The cannon's control board needs the lower half of a weatherproof housing. Measure from the middle of its underside, x forward.

It stands on two M6 collars, 22 mm across, at x 4 and x 60 on the centre line. Inside goes a stiff mounting plate of 146 × 100 mm with a 110 × 80 board; all contents weigh under 1 kg. Eight cables enter from the front through six M16 glands, whose nuts are 22 mm across corners. The cover brings the roof and both long sides: it is 172 long, 136 wide inside, with its roof's underside at 110. Four lugs, 10 mm wide, take its M4 screws; they are welded to your floor at x ±64, from 52 to 61 mm either side of the centre line. An endless push-on edge seal must run round your whole rim, squeezed into a 2 mm gap. Hose spray and track vibration. 60 a year.

Since the cover brings roof and sides, this half needs only a floor and two end walls: one strip folded twice into a U. Its rim is then a single continuous edge, which is just what an endless push-on seal wants. It turns four square corners, at the tops of the end walls; there the seal's lips are notched, and its back runs on unbroken.

The seal's 2 mm gap sets the size. The U is 132 wide inside the cover's 136, and 108 high under its roof at 110. At 164 long, the end walls stand 4 mm inside the cover's ends, which shelters the seal from spray.

5052-H32 sheet, 2 mm thick, bends to a 2 mm inside radius without cracking and gives the seal a firm edge. The mounting plate stiffens the floor over the two 6.6 mm holes.

The front wall has six 16.3 mm holes, four in a low row and two above the outer ones. They are at least 30 mm apart, so every nut can be turned. Powder coating finishes it, once the cover's four lugs are welded on.

The part in CadQuery (millimetres):

```python
"""Lower box."""

import cadquery as cq

CLEAR = {3: 3.4, 4: 4.5, 5: 5.5, 6: 6.6, 8: 9, 10: 11, 16: 17}
GLAND_D = 16
BOX_T = 2
BOX_INSET = 4
SEAL_GAP = 2
LOWER_BOX_AT, LOWER_BOX = (390, 0, 768), (172, 140, 112)
SADDLE_X = (394, 450)
GLANDS = [(-46, 22), (-16, 22), (16, 22), (46, 22), (-46, 52), (46, 52)]  # (y, z) on the lower box's front


def box_edges(size):
    """The base's half length, half width and height."""
    return size[0] / 2 - BOX_INSET, size[1] / 2 - BOX_T - SEAL_GAP, size[2] - BOX_T - SEAL_GAP


def base_sheet(size):
    """Floor and end walls."""
    x, y, top = box_edges(size)
    inside = (
        cq.Workplane("XY", origin=(0, 0, BOX_T))
        .box(2 * (x - BOX_T), 2 * y + 2, top, centered=(True, True, False))
        .edges("|Y and <Z")
        .fillet(BOX_T)
    )
    return (
        cq.Workplane("XY")
        .box(2 * x, 2 * y, top, centered=(True, True, False))
        .edges("|Y and <Z")
        .fillet(2 * BOX_T)
        .cut(inside)
    )


SADDLE_HOLES = [(x - LOWER_BOX_AT[0], 0) for x in SADDLE_X]

saddle_holes = (
    cq.Workplane("XY", origin=(0, 0, -1))
    .pushPoints(SADDLE_HOLES)
    .circle(CLEAR[6] / 2)
    .extrude(BOX_T + 2)
)
gland_holes = (
    cq.Workplane("YZ", origin=(LOWER_BOX[0] / 2 - BOX_INSET + 1, 0, 0))
    .pushPoints(GLANDS)
    .circle((GLAND_D + 0.3) / 2)
    .extrude(-(BOX_T + 2))
)

result = base_sheet(LOWER_BOX).cut(saddle_holes).cut(gland_holes)
```
